The stem carries an air piston's push through a bellows to a lever in the vacuum; one per valve, 400 a year. Measure from its lower pin.

- Pin, 5.96 mm thick: joins two links that stand 5 mm apart, with eyes of 5.5 mm radius. They lean up to 16°. Load 1,805 N: 1,714 from the piston, 91 from the atmosphere on the bellows.
- Bronze bush, 20 mm bore and 20 mm long: its top is 10.5 mm above the pin when open, 43.9 mm when shut.
- Bellows, 24 mm inside: its end cap, 18 mm bore and 2 mm thick, sits at 45 mm and must be leak-tight on the stem. Air is above it, vacuum below. The bellows' inside must vent past the bush.
- Piston rod: seats at 56.5 mm, with a 9 mm pilot 7.5 mm long, then an M8 thread to 21 mm deep.
- Indicator wire, 3 mm, threaded: leaves sideways at 53 mm.

Bake-out is at 150 °C, without plating.

The stem is turned from 304 bar, which can be welded to the bellows' cap and stays bare in vacuum.

Its guided part is 19.75 mm thick. A shoulder at 45 mm seats the cap, 1.1 mm above the bush when the valve is shut. The neck beyond is 17.96 mm, for the cap's bore.

The lower end is milled to a 4.8 mm tongue between the links. It runs to 6.5 mm above the pin, which clears the links' eyes by 1 mm and still leaves 4 mm of full round in the bush when open. The pin bears on it with 1,805 / (6 × 4.8) = 63 MPa.

The rod's hole has a 9 mm pilot bore and M8 thread. It is blind and ends 29.5 mm above the pin, so air cannot pass through the stem into the vacuum. A flat along one side, about 0.6 mm deep, vents the bellows past the bush. The wire's M3 hole lies in the neck, on the air side.

The model, in build123d:

```python
"""Stem."""

from build123d import *

ROD_PILOT_D = 9
ROD_PILOT_L = 8
M8 = 8
M8_CORE = 6.8
PLAY = 0.04
LEAD_IN = 0.3
STEM_D, STEM_PLAY, STEM_L, STEM_SHOULDER, STEM_NECK_D, STEM_TIP, STEM_TONGUE_L = 20, 0.25, 56.5, 45, 18, 6, 6.5
STEM_THREAD, STEM_DEPTH, VENT_FLAT = 24, 27, 9.3
WIRE_D = 3
WIRE_Z = 53
WIRE_SUNK = 1
TONGUE_T = 4.8
PIN_D = 6
DOWEL_PLAY = 0.05
UP = (Align.CENTER, Align.CENTER, Align.MIN)
CUT = Mode.SUBTRACT


def barrel(d, z0, z1, mode=Mode.ADD):
    """A cylinder along z at each current location."""
    with Locations((0, 0, min(z0, z1))):
        Cylinder(d / 2, abs(z1 - z0), align=UP, mode=mode)


def cross_hole(d, length, start, way):
    with Locations(Plane(start, z_dir=way)):
        barrel(d, 0, length, CUT)


def rim(builder, d, *heights):
    """The round edges of one diameter at the given heights."""
    circles = builder.edges().filter_by(GeomType.CIRCLE)
    return [e for e in circles if abs(2 * e.radius - d) < 0.001 and any(abs(e.arc_center.Z - z) < 0.001 for z in heights)]


with BuildPart() as stem:
    barrel(STEM_D - STEM_PLAY, -STEM_TIP, STEM_SHOULDER)
    barrel(STEM_NECK_D - PLAY, STEM_SHOULDER, STEM_L)
    barrel(ROD_PILOT_D, STEM_L - ROD_PILOT_L, STEM_L, CUT)
    barrel(M8, STEM_L - STEM_THREAD, STEM_L, CUT)
    barrel(M8_CORE, STEM_L - STEM_DEPTH, STEM_L, CUT)
    chamfer(rim(stem, STEM_D - STEM_PLAY, STEM_SHOULDER) + rim(stem, STEM_NECK_D - PLAY, STEM_L), LEAD_IN)
    with GridLocations(0, STEM_D + TONGUE_T, 1, 2):  # tongue
        Box(STEM_D, STEM_D, 2 * STEM_TONGUE_L, mode=CUT)
    with Locations((0, -VENT_FLAT - STEM_D / 2, 0)):  # flat that vents the bellows past the bush
        Box(STEM_D, STEM_D, STEM_SHOULDER, align=UP, mode=CUT)
    with Locations(Plane.XZ.offset(TONGUE_T / 2)):
        CounterSinkHole(PIN_D / 2, PIN_D / 2 + LEAD_IN, counter_sink_angle=90)
    cross_hole(WIRE_D, STEM_D, (0, 0, WIRE_Z), (1, 0, 0))
    cross_hole(WIRE_D + DOWEL_PLAY, STEM_D, (STEM_NECK_D / 2 - WIRE_SUNK, 0, WIRE_Z), (1, 0, 0))

result = stem.part
```
